A 9 g camera, 19 x 19 mm in front view, has to tilt from level to 40 degrees up between two fixed plates on a quadcopter's nose, and stay where the pilot sets it. Measured from the tilt axis, the camera's case reaches 3.5 mm forward and 12.5 mm back, with an M2 thread 4 mm deep in each side on the axis. The plates stand 24 mm apart and are 2 mm thick. Each has a hole for an M2 x 8 screw on the axis and, 9 mm from it, an arc slot 4.6 mm wide, running from above the axis toward the tail, that should limit the tilt. Whatever swings must stay within 16 mm below the axis. Propeller vibration is constant, and 400 holders are made a year.

The gap between case and plates is 2.5 mm a side, and the holder fills it. It is a band of PA12, 24 mm wide, 25 high and 13 deep, printed from powder with its opening facing up, so that the layers run round the band.

The opening is 19.3 mm square, with a 0.6 mm bevel at the rear where the camera enters. The camera slides in with 0.15 mm of play a side, and a 2 mm slit through the underside lets the band close on it. The two M2 screws pull plates, band and camera together, and that friction holds the angle. A nylon patch on each screw keeps the vibration from backing it out. Each screw passes 2 mm of plate and 2.35 mm of band, and still finds 3.5 mm of thread.

Two pegs, 4 mm across, stand 9 mm above the axis and run in the arc slots, whose ends stop the tilt. They are 1.8 mm long, so they stay inside the 2 mm plates. The band's lower rear corner swings on a 15.7 mm radius, within the 16 mm allowed.

CAD program (OpenSCAD, mm):

```openscad
// Camera holder. A band round the camera that fills the room between the two plates; the tilt axis is x, and the camera looks along -y.

$fn = 96;

M2_CLEAR = 2.4;
CAMERA_W = 19;
CAMERA_FRONT = 3.5;
HOLDER_W = 24;
HOLDER_H = 25;
HOLDER_L = 13;
HOLDER_PLAY = 0.15;  // play on each side of the camera
HOLDER_SLIT = 2;  // the slit lets the screws close the band on the camera
HOLDER_LEAD_IN = 0.6;
HOLDER_R = 1.5;
PEG_D = 4;
PEG_L = 1.8;
PEG_R = 9;
OPENING = CAMERA_W + 2 * HOLDER_PLAY;
eps = 0.01;

module rounded_rectangle(w, h, r) {
    offset(r = r)
        square([w - 2 * r, h - 2 * r], center = true);
}

// The opening for the camera, with the lead-in at its back (z = 0)
module camera_opening() {
    translate([0, 0, -eps])
        linear_extrude(HOLDER_L + 2 * eps)
            square(OPENING, center = true);

    back = OPENING + 2 * (HOLDER_LEAD_IN + eps);
    translate([0, 0, -eps])
        linear_extrude(HOLDER_LEAD_IN + 2 * eps, scale = (OPENING - 2 * eps) / back)
            square(back, center = true);
}

module band() {
    translate([0, HOLDER_L - CAMERA_FRONT, 0])
        rotate([90, 0, 0])
            difference() {
                linear_extrude(HOLDER_L)
                    rounded_rectangle(HOLDER_W, HOLDER_H, HOLDER_R);
                camera_opening();
            }
}

module peg() {
    translate([HOLDER_W / 2 - eps, 0, PEG_R])
        rotate([0, 90, 0])
            cylinder(d = PEG_D, h = PEG_L + eps);
}

difference() {
    union() {
        band();
        peg();
        mirror([1, 0, 0]) peg();
    }

    // slit
    translate([-HOLDER_SLIT / 2, -HOLDER_L, -HOLDER_H])
        cube([HOLDER_SLIT, 2 * HOLDER_L, HOLDER_H]);

    // screw holes on the tilt axis
    rotate([0, 90, 0])
        cylinder(d = M2_CLEAR, h = HOLDER_W + 2 * eps, center = true);
}
```
